- Floor and two long walls of a wheeled cabinet for a laser source and its controls.
- Datum: x and y from the cabinet's middle, z from the floor.
- Source: 440 wide (x), 600 long (y), 192 high with feet, 38 kg. It enters through the right wall and is held by M6 screws from below, at x ±180, y ±250.
- Door on the right wall; the stop frame behind it takes 12 mm off the opening on each side.
- Panel of controls on the left wall: M6 at y ±319, z 420 and 975.
- End walls close it at y ±406.
- Castor beams, 510 long, lie under the floor at z 75.
- A vented crown stands on top at z 1075, its side plates at x ±223 to ±225. Warm air must rise into it.
- 300 a year.

I wrap floor, both walls and two narrow roof lips from one sheet of 2 mm DC01. The four long edges are bends of 30 mm radius, so the box is formed by welding in the two end walls, and the floor that carries the source has no seam.

The shell is 514 mm wide, 1000 high and 812 long. That leaves 35 mm beside the source on each side. The lips reach in to x ±202, far enough for the crown's side plates to stand on them, and the 404 mm between them is open for warm air.

The door opening is 690 x 885 mm. Less the stop frame, 666 mm remain, so the 600 mm source passes lengthwise. It stays within the flat of the wall, as a door cannot close on a bend. Holes of 6.6 mm take the source's and the panel's screws.

CAD program (OpenSCAD, mm):

```openscad
// Cabinet shell.

$fn = 96;

eps = 0.1;
BOTH = [1, -1];
SHEET = 2;
CAB_HALF_W = 257;
CAB_HALF_D = 406;
CAB_LOW = 75;
CAB_TOP = 1075;
CAB_R = 30;
CAB_LIP = 55;
DOOR_HALF_W = 345;
DOOR_ZS = [150, 1035];
DOOR_R = 3;
PANEL_HALF_L = 330;
PANEL_ZS = [380, 1015];
M6_CLEARANCE = 6.6;

module oblong(x0, x1, y0, y1, r) {
    translate([x0 + r, y0 + r])
        offset(r = r)
            square([x1 - x0 - 2 * r, y1 - y0 - 2 * r]);
}

// Sheet folded around the sides and floor, with a lip along each side of the open top.
module folded_profile() {
    x = CAB_HALF_W;
    difference() {
        oblong(-x, x, CAB_LOW, CAB_TOP, CAB_R);
        oblong(SHEET - x, x - SHEET, CAB_LOW + SHEET, CAB_TOP - SHEET, CAB_R - SHEET);
        translate([CAB_LIP - x, CAB_TOP - SHEET - eps])
            square([2 * (x - CAB_LIP), SHEET + 2 * eps]);
    }
}

module door_opening() {
    rotate([90, 0, 90])
        linear_extrude(CAB_HALF_W + eps)
            oblong(-DOOR_HALF_W, DOOR_HALF_W, DOOR_ZS[0], DOOR_ZS[1], DOOR_R);
}

// Clearance hole through the sheet, going up from its outer face.
module clearance_hole() {
    translate([0, 0, -eps])
        cylinder(d = M6_CLEARANCE, h = SHEET + 2 * eps);
}

module mounting_holes() {
    for (s = BOTH, z = [PANEL_ZS[0] + 40, PANEL_ZS[1] - 40])
        translate([-CAB_HALF_W, s * (PANEL_HALF_L - 11), z])
            rotate([0, 90, 0])
                clearance_hole();
}

module source_holes() {
    for (sx = BOTH, sy = BOTH)
        translate([sx * 360 / 2, sy * 500 / 2, CAB_LOW])
            clearance_hole();
}

difference() {
    translate([0, CAB_HALF_D, 0])
        rotate([90, 0, 0])
            linear_extrude(2 * CAB_HALF_D)
                folded_profile();
    door_opening();
    mounting_holes();
    source_holes();
}
```
